- Carries two air cylinders that push a steel support block under the anvil of a press, and closes the front of the block's sheet cover, 150 wide and 212 high.
- Datum: middle of the foot of the pedestal's front face; x across, z up.
- Pedestal: face 146 wide and 77 high, with M10 threads at x ±50, z 30.
- Cylinders: outside, axes at x ±42, z 135. Each has a 45 mm collar standing 18 proud and four M8 threads, 18 deep, on a 56.5 square.
- Drawn back, the block stops 5 mm behind the plane of the pedestal's face, between z 65 and 204.
- Load: 3.7 kN from both cylinders together when they stall. No press force.
- Indoors, 12 a year.

The cylinders push well above the only two threads, so this is a cantilever. At the M10 line the moment is 3.7 kN × 105 mm = 389 N m. A 20 mm plate, 170 wide less two 11 mm holes, has 148 × 20²/6 = 9,870 mm³, which gives 39 MPa. Aluminium 6061-T6 carries that easily, and 20 mm also swallows the 18 mm collars.

Everything is a hole in a flat plate, so it is laser cut, then drilled and countersunk. The collars sit in 45.5 mm holes. The M8 screws enter from the block's side, where an 8 mm cap head would hit the block across its 5 mm gap; countersunk heads lie flush. The outer countersinks keep 5.75 mm to the plate's edge.

At 170 × 212 it covers the opening with 10 mm to spare on each side. The corners have a 10 mm radius.

The model, in build123d:

```python
"""Yoke, drawn lying down: y is the brief's z, and z points from the pedestal's face out to the cylinders."""

from collections import defaultdict
from typing import NamedTuple
from build123d import *

Z = Vector(0, 0, 1)
ON = (Align.CENTER, Align.CENTER, Align.MIN)


class Bore(NamedTuple):
    """A hole that enters at a point; a tapped one is drawn at its major diameter."""
    at: Vector
    along: Vector
    d: float
    depth: float
    kind: str = "drill"  # drill, tap, ream, or cone for a blind hole that ends in the drill's point
    through: bool = True
    seat: tuple = (0, 0)  # counterbore: diameter and depth
    sink: float = 0  # countersink diameter
    pitch: float = 0  # of a fine thread


CLEARANCE = {3: 3.4, 4: 4.5, 5: 5.5, 6: 6.6, 8: 9, 10: 11, 12: 13.5, 16: 17.5, 20: 22}
COUNTERBORE = {8: 15, 10: 18, 12: 20, 16: 26, 20: 33}
SINK_M8 = 18  # for ISO 10642
DRILL_POINT = 0.3  # height of a 118 degree point, in diameters


def clear(size, points, along, depth, sunk=False):
    seat = (COUNTERBORE[size], size + 1) if sunk else (0, 0)
    return [Bore(Vector(p), along, CLEARANCE[size], depth, seat=seat) for p in points]


def countersunk(points, depth):
    """For M8, from below."""
    return [Bore(Vector(p), Z, CLEARANCE[8], depth, sink=SINK_M8) for p in points]


def grid(xs, ys, z):
    return [(x, y, z) for x in xs for y in ys]


def both(size):
    return (-size, size)


GRIND = 0.5  # off each face of the press's bed, a 100 mm plate
MOUNT_H = 76
BED_T = 100 - 2 * GRIND
BED_TOP = MOUNT_H + BED_T
P = 40
SILL_Z = 700
RAIL_UNDER = SILL_Z + P / 2
NEST_LIFT = 3
NEST_Z = RAIL_UNDER + 2
PLATE_T = 20
SOLE_Z = BED_TOP + PLATE_T
SOLE_TOP, PLATE_R = SOLE_Z + PLATE_T, 10
TABLE_TOP = 585
ANVIL_Z = 280
LIFT = NEST_Z + NEST_LIFT - TABLE_TOP
YOKE_SCREWS = both(50)
YOKE_SCREW_Z = 30
HOOD_H = 212
PUSHER_X = 42
PUSHER_Z = ANVIL_Z + LIFT / 2
YOKE = (170, HOOD_H)
PUSHER_PILOT = 45
PUSHER_SCREWS = both(56.5 / 2)
YOKE_SCREW_HOLES = clear(10, grid(YOKE_SCREWS, [YOKE_SCREW_Z], PLATE_T), -Z, PLATE_T)
YOKE_PILOTS = [Vector(x, PUSHER_Z - SOLE_TOP) for x in both(PUSHER_X)]
YOKE_PUSHER_HOLES = countersunk([pilot + p for pilot in YOKE_PILOTS for p in grid(PUSHER_SCREWS, PUSHER_SCREWS, 0)], PLATE_T)
YOKE_HOLES = [*YOKE_SCREW_HOLES, *YOKE_PUSHER_HOLES, *(Bore(pilot, Z, PUSHER_PILOT + 0.5, PLATE_T) for pilot in YOKE_PILOTS)]


def facing(point, z, x=None):
    return Plane(origin=Vector(point), z_dir=z, x_dir=x).location


def drill(holes):
    patterns = defaultdict(list)
    for hole in holes:
        patterns[hole.d, hole.depth, hole.kind, hole.seat, hole.sink].append(facing(hole.at, hole.along))
    for (d, depth, kind, seat, sink), places in patterns.items():
        with Locations(*places):
            Cylinder(d / 2, depth, align=ON, mode=Mode.SUBTRACT)
            if seat[0]:
                Cylinder(seat[0] / 2, seat[1], align=ON, mode=Mode.SUBTRACT)
            if sink:
                Cone(sink / 2, 0, sink / 2, align=ON, mode=Mode.SUBTRACT)
            if kind == "cone":
                with Locations((0, 0, depth)):
                    Cone(d / 2, 0, DRILL_POINT * d, align=ON, mode=Mode.SUBTRACT)


def block(xs, ys, zs, mode=Mode.ADD):
    with Locations((sum(xs) / 2, sum(ys) / 2, sum(zs) / 2)):
        Box(xs[1] - xs[0], ys[1] - ys[0], zs[1] - zs[0], mode=mode)


xs = both(YOKE[0] / 2)
ys = (0, YOKE[1])
t = PLATE_T
holes = YOKE_HOLES
corner = PLATE_R

with BuildPart() as piece:
    block(xs, ys, (0, t))
    fillet(piece.edges().filter_by(Axis.Z), corner)
    drill(holes)

result = piece.part
```
